Close a lithium battery's metal case with a lid that also presses the pack down. Origin: centre of the case's rim, z up, y forward, in mm.

- Case mouth: 103.6 x 123.6. M4 threads at (±24, ±71.5), (±61.5, 0).
- Rim seal: sponge, 3 thick, to be squeezed by about a third; rim land 5.5 wide.
- Pressure plate: 102 x 74, centred, top at z = -11.7 when home. It pushes back with up to 320 N. Electronics on it, x = -42 to 12, y = ±40.5, reach z = -1.7.
- Live 8 mm pins pass upward at (0, -8) and (0, -24), in grommets for 13 mm holes.
- Two M12 x 1.5 cable glands at (-13, -50) and (8, -50).
- Vent patch, 12 across, over a 4 mm hole at (0, 45).
- Above: a tray at z = 7.5 with an 80 x 26 window centred on y = 24 and an 80 x 27 one for the pins, centred on y = -16. It is cut back to y = -34, clear of the glands. Over each window lies a circuit board at z = 19.5; the rear one ends at y = -33.

The 2.3 kg battery is lifted out by this lid. 1,500 a year.

Live pins pass through the lid and cells lie under it, so it must insulate and resist flame: PC-ABS V0, injection moulded, 2.5 mm thick.

- Pads of 8 mm under the six screws stand 1.9 mm proud and meet the rim. They set the seal's squeeze: (3 - 1.9) / 3 = 37% at the screws.
- A skirt 13.6 mm deep centres the lid in the mouth. Its foot reaches z = -11.7 and bears on both ends of the pressure plate.
- The plate's push bows the lid between screws. I expect 22 to 28% squeeze there, to be tested.
- Two bosses, 5.5 mm high, give the glands enough thread.
- A rib 60 mm long and 12 mm high serves as the lifting grip. It rises through the tray's front window and stops 3.1 mm under the board.

CAD program (CadQuery, mm):

```python
"""Battery lid. Here z = 0 is the lid's underside, 1.9 mm above the case's rim."""

import math
import cadquery as cq

DRAFT = 1
BREATHER_D = 4
CELL_L = 65
PACK_V = 105
PACK_W = 100
PACK_L = 120
BUS_T = 0.3
PAD_GAP = 1.6
PLATE = (102, 74, 4)
CASE_WALL = 2.5
CASE_H = 87
CASE_RIM = 3
CASE_DRAFT = 1
CASE_GAP = 1.9
LID_T = 2.5
LID_END_EARS = [(x, y) for x in (-24, 24) for y in (-71.5, 71.5)]
LID_SIDE_EARS = [(-61.5, 0), (61.5, 0)]
LID_EARS = LID_END_EARS + LID_SIDE_EARS
CELL_Z = CASE_WALL + PAD_GAP + BUS_T
PLATE_Z = CELL_Z + CELL_L + BUS_T + PAD_GAP
PACK_TOP = PLATE_Z + PLATE[2]
LID_GLANDS, GLAND_BOSS, LID_BREATHER, LID_GRIP = [(-13, -50), (8, -50)], 5.5, (0, 45), (60, 12)
GLAND_D = 12
CONTROLLER = (104, 42, 81)  # width, length, and place v, which lies at y = PACK_V - v
POWER_BOARD = (104, 34, 121)
POLE_Y = 8
POLE_INLET_D = 13
SIDES = (-1, 1)

POLES = [(0, side * POLE_Y) for side in SIDES]  # minus and plus, on the power board
PACK_POLES = [(x, y + PACK_V - POWER_BOARD[2]) for x, y in POLES]


def tan(angle):
    return math.tan(math.radians(angle))


def slab(width, length, radius):
    return cq.Sketch().rect(width, length).vertices().fillet(radius)


def pins(points, d, start, end, draft):
    """Round pins of diameter d at height start, which narrow toward end by the draft."""
    height = abs(end - start)
    pin = cq.Solid.makeCone(
        d / 2,
        d / 2 - height * tan(draft),
        height,
        cq.Vector(0, 0, start),
        cq.Vector(0, 0, math.copysign(1, end - start)),
    )
    return cq.Workplane("XY").pushPoints(points).eachpoint(lambda at: pin.moved(at))


def case_plan(grow, z=0):
    """The inside of the case at a height, made larger all round."""
    grow += 0.3 + z * tan(CASE_DRAFT)
    return slab(PACK_W + 2 * grow, PACK_L + 2 * grow, 4 + grow)


def case_rim():
    end_ears = (
        cq.Workplane("XY")
        .pushPoints([(x, y - math.copysign(3.5, y)) for x, y in LID_END_EARS])
        .rect(11, 18)
        .extrude(LID_T)
        .edges("|Z")
        .fillet(5.4)
    )
    side_ears = (
        cq.Workplane("XY")
        .pushPoints([(x - math.copysign(3.5, x), y) for x, y in LID_SIDE_EARS])
        .rect(17, 10)
        .extrude(LID_T)
        .edges("|Z")
        .fillet(4.9)
    )
    return (
        cq.Workplane("XY")
        .placeSketch(case_plan(CASE_WALL + CASE_RIM, CASE_H))
        .extrude(LID_T)
        .union(end_ears)
        .union(side_ears)
    )


foot = PACK_TOP - CASE_H - CASE_GAP

# the skirt locates the lid, and bears on both ends of the plate that presses the pack down
skirt = (
    cq.Workplane("XY")
    .placeSketch(case_plan(-0.3, CASE_H))
    .extrude(-foot, taper=DRAFT)
    .cut(cq.Workplane("XY").placeSketch(case_plan(-3.2, CASE_H)).extrude(-foot, taper=-0.6))
    .mirror("XY")
)

# the battery is lifted by this rib
grip = (
    cq.Workplane("XY", origin=(0, PACK_V - CONTROLLER[2], 1))
    .placeSketch(slab(LID_GRIP[0], LID_T, 1))
    .extrude(LID_T + LID_GRIP[1] - 1, taper=DRAFT)
)

# the screws clamp these pads, which set the seal's squeeze and how far down the skirt holds the plate
pads = pins(LID_EARS, 8, 1, -CASE_GAP, DRAFT)

lid = (
    case_rim()
    .union(skirt)
    .union(pins(LID_GLANDS, 17.5, 1, LID_T + GLAND_BOSS, DRAFT))
    .union(grip)
    .union(pads)
)

result = (
    lid.copyWorkplane(cq.Workplane("XY", origin=(0, 0, LID_T + GLAND_BOSS)))
    .pushPoints([LID_BREATHER])
    .hole(BREATHER_D)
    .pushPoints(PACK_POLES)
    .hole(POLE_INLET_D)
    .pushPoints(LID_GLANDS)
    .hole(GLAND_D)
    .pushPoints(LID_EARS)
    .hole(4.5)
)
```
